- Three servo drives for a tracked robot's motors sit side by side on this part, inside a closed hull with no fan.
- Each drive is 150 × 100 × 34 and weighs 0.45 kg. It sheds its heat through its foot and has two M4 screws in opposite corners, 140 × 88 apart.
- Datum: the middle of the three drives; x along their 150 mm side.
- Two cross tubes, 25 wide, carry the part at x −88 and 88, with M5 threads at y ±60.
- It must lift out upward between two rails 318 apart in y, with the drives on it.
- Driving over rough ground shakes it; the air is damp.
- 100 a year.

The drives have only this plate to cool into, so it is aluminium and stays bare: paint between foot and plate would hold the heat back. It is cut flat by laser, with no fold.

At 312 mm wide it leaves 3 mm to each rail as it lifts out. The drives stand at 104 mm pitch, which puts 4 mm between them and keeps the outer ones 2 mm inside the plate's edges. Its length of 201 mm reaches the outer edges of both tubes, so it lies on their full width.

The sheet is 3 mm thick. Thread cut in that would give an M4 screw only four turns, so the six 6 mm holes take rivet nuts. Four 5.5 mm holes take the M5 screws into the tubes.

In plain holes the nuts' heads would hold the drives' feet off the plate: 0.5 mm of air under a foot of 150 × 100 costs about 1.3 K for each watt. So the six holes have a 90° countersink on top, 7 mm wide and 0.5 mm deep, for rivet nuts with a small countersunk head that ends flush. It is cut after the laser has done the outline and the holes.

The model, in CadQuery:

```python
"""Drive tray."""

import cadquery as cq

SIDES = (-1, 1)  # right, left
CLEAR = {3: 3.4, 4: 4.5, 5: 5.5, 6: 6.6, 8: 9, 10: 11, 12: 13.5}
NUT_HOLE = {4: 6, 5: 7}
NUT_SINK = 7  # 90 degree countersink for an M4 rivet nut's small countersunk head, which ends flush under a drive's foot
TUBE = 25
TRAY_X = (252, 428)
TRAY_Y = 156
TRAY_T = 3
TRAY_SCREW_Y = 60
UNITS = {"Servo drive": ((150, 100, 34), {"supply": (-40, -25), "motor": (-40, 25), "can in": (0, -25), "can out": (0, 25), "stop in": (40, -25), "stop out": (40, 25)}, {}),
         "Disc drive": ((180, 120, 44), {"plus": (-60, -25), "minus": (-60, -45), "can in": (-10, -40), "can out": (-60, 0), "stop in": (50, 45), "stop out": (-60, 20), "encoder": (50, -15),
                                         "brake": (50, -45)}, {"motor": (1, -45, 26)}),
         "Fuse": ((70, 40, 38), {}, {"in": (1, 0), "out": (-1, 0)}),
         "Control fuse": ((50, 24, 20), {"in": (7, 0), "out": (-7, 0)}, {}),
         "Contactor": ((76, 56, 46), {"coil": (10, 0), "tap": (-18, 0)}, {"in": (-1, 0), "out": (1, 0)}),
         "Bus bar": ((70, 90, 38), {"disc plus": (12, 32), "disc minus": (12, 16), "right": (12, -32), "left": (-12, 32), "slew": (-12, 16), "converter": (-12, -32)},
                     {"plus": (1, 24), "minus": (1, -20)}),
         "Converter": ((110, 50, 30), {"plus": (-30, 0), "minus": (-10, 0), "out": (30, 0)}, {}),
         "Safety relay": ((100, 100, 24), {"stop": (-26, 40), "key": (-26, 22), "drives": (-26, 2), "contactor": (0, 31), "charger": (26, 40), "board": (-26, -36), "radio": (26, -36)}, {}),
         "Receiver": ((76, 50, 26), {"link": (-18, 0), "aerial": (0, 0), "stop": (18, 0)}, {})}
SMALL_DRIVE, SMALL_DRIVES = UNITS["Servo drive"][0], [(sum(TRAY_X) / 2, y) for y in (-104, 104, 0)]  # right track, left track, slew


def unit_holes(size, at):
    """The two screws of an electrical unit, in opposite corners of its foot."""
    return [(at[0] + s * (size[0] / 2 - 5), at[1] + s * (size[1] / 2 - 6)) for s in SIDES]


TRAY_SCREWS = [(x, s * TRAY_SCREW_Y) for x in TRAY_X for s in SIDES]
DRIVE_HOLES = [hole for at in SMALL_DRIVES for hole in unit_holes(SMALL_DRIVE, at)]


def make_drive_tray():
    """Lifts out upward between the rails. The middle of the three drives lies at x = 340, y = 0; z = 0 is the underside."""
    return (
        cq.Workplane("XY")
        .center(sum(TRAY_X) / 2, 0)
        .rect(TRAY_X[1] - TRAY_X[0] + TUBE, 2 * TRAY_Y)
        .extrude(TRAY_T)
        .edges("|Z")
        .fillet(5)
        .faces(">Z")
        .workplane(origin=(0, 0, TRAY_T))
        .pushPoints(TRAY_SCREWS)
        .hole(CLEAR[5])
        .faces(">Z")
        .workplane(origin=(0, 0, TRAY_T))
        .pushPoints(DRIVE_HOLES)
        .cskHole(NUT_HOLE[4], NUT_SINK, 90)
    )


result = make_drive_tray()
```
